- Gives the foot a grip on the pedal of a foot-pumped truck.
- It covers a round steel peg, 22 mm in diameter, that stands out sideways from the pedal's arm. The free length from the arm's side to the peg's tip is 79 mm; take the tip as datum.
- The peg's end is an open tube with a sawn edge, which must not touch an ankle.
- Foot force: up to 390 N, dozens of strokes a lift, with shoes that may be wet or oily.
- It must not turn or creep off, yet be replaceable by hand.
- 1,500 a year.

Grip, oil and easy replacement point to a rubber sleeve that is pushed on. I choose NBR because it stands up to oil. The bore is 21 mm on a 22 mm peg, so the stretched rubber holds itself without glue.

The sleeve covers 76 mm of the peg and stops 3 mm short of the arm. Its outer end is closed by 3 mm of rubber, which covers the sawn edge and shows when the tread is fully home. The rim of that end is bevelled.

The outside is 28 mm in diameter, a wall of 3.5 mm before stretching. Three grooves round it, 1 mm deep and 20 mm apart, give the sole edges to hold. Their sides slope, so the rubber leaves the mould cleanly. The mould parts along the sleeve's length, and a core pin forms the bore and pulls out of the open end.

CAD program (OpenSCAD, mm):

```openscad
// Tread.
//
// z = 0 is the open end, towards the pedal's arm; the peg's tip, the brief's datum, is at z = TREAD_L.

$fn = 96;

PEDAL_D = 22;
TREAD_D = 28;
TREAD_L = 76;
TREAD_END = 3;
TREAD_BORE = PEDAL_D - 1;

// A piece revolved about z from its [diameter, z] corners.
module turned(profile) {
    rotate_extrude()
        polygon([for (c = profile) [c[0] / 2, c[1]]]);
}

grooves = [
    for (z = [20, 40, 60]) each [
        [TREAD_D, z - 1.5],
        [TREAD_D - 2, z - 0.5],
        [TREAD_D - 2, z + 0.5],
        [TREAD_D, z + 1.5]
    ]
];
bore = TREAD_BORE;
end = TREAD_L + TREAD_END;

turned([
    [bore, 0],
    [TREAD_D, 0],
    each grooves,
    [TREAD_D, end - 1],
    [TREAD_D - 2, end],
    [0, end],
    [0, TREAD_L],
    [bore, TREAD_L]
]);
```
